- All supplies of a load port enter here: it closes a window in the upright's back and carries the connectors.
- Datum: the window's centre, 110 mm above the floor, on the upright's rear face. The window is 180 mm wide and 34 mm high.
- Three M12 panel connectors: thread M16 × 1.5, hexagon 19 mm, standing 16 mm proud.
- Two unions for 6 mm hose, air and vacuum: thread M14 × 1, hexagon 17 mm.
- An earth connection, with the cabinet's lead inside and the tool's outside.
- Everything is plugged in from the tool's side; the inside is hard to reach with a spanner.
- Room: a screw's recess begins 112 mm to one side of the datum.
- The upright lies against the tool's wall, whose opening starts only 260 mm above the floor.
- 300 a year.

The connectors must go in from the tool's side without a nut inside, so the plate itself is tapped. Milled 6061, 5 mm thick, gives 3.3 turns of M16 × 1.5 and 5 turns of M14 × 1.

At 208 × 56 mm it laps the window by 14 mm at the ends and 11 mm above and below. Four M4 screws stand in the end laps. The recess beside it stays 8 mm clear.

The connectors stand 29 mm apart, which leaves 7 mm between the corners of their hexagons. The two unions follow in the same row.

An M4 hole at the far end takes the earth stud. It is a screw put in from inside, with a lead on each side of the plate. Serrated washers cut through the anodising, which would insulate it.

The connectors end 5 + 16 = 21 mm behind the wall's front face and below its opening, so the wall needs a cut-out here. One for the connectors alone would not do: the plate itself stands 5 mm into the wall and would hold the upright off it by as much. The tool's designer is therefore asked for a cut-out that takes the whole plate: 212 × 60 mm, centred on the datum and right through the wall, which leaves 2 mm all round. This point stays open: the cut-out isn't in the model yet, and without it the port can't be bolted up flat.

CAD program (OpenSCAD, mm):

```openscad
// Service plate.

$fn = 96;

SERVICE_PLATE = [208, 56, 5];
CORNER_R = 4;
SOCKET_X = [-58, -29, 0];
SOCKET_M = 16;
INLET_X = [30, 58];
INLET_M = 14;
SERVICE_SCREW_X = 97;
SERVICE_SCREW_Z = 20;
SERVICE_SCREW_CLEAR = 4.5;
EARTH_STUD_X = -81;
EARTH_STUD_M = 4;

module rounded_rectangle(size, r) {
    offset(r = r)
        square([size[0] - 2 * r, size[1] - 2 * r], center = true);
}

module plate_profile() {
    difference() {
        rounded_rectangle([SERVICE_PLATE[0], SERVICE_PLATE[1]], CORNER_R);

        // M16 x 1.5 for M12 sockets
        for (x = SOCKET_X)
            translate([x, 0]) circle(d = SOCKET_M);

        // M14 x 1 for bulkhead unions
        for (x = INLET_X)
            translate([x, 0]) circle(d = INLET_M);

        // Clearance for the service screws
        for (x = [-SERVICE_SCREW_X, SERVICE_SCREW_X], z = [-SERVICE_SCREW_Z, SERVICE_SCREW_Z])
            translate([x, z]) circle(d = SERVICE_SCREW_CLEAR);

        // Thread for the earth stud
        translate([EARTH_STUD_X, 0]) circle(d = EARTH_STUD_M);
    }
}

// The plate stands upright, with its front face at y = 0
translate([0, SERVICE_PLATE[2], 0])
    rotate([90, 0, 0])
        linear_extrude(height = SERVICE_PLATE[2])
            plate_profile();
```
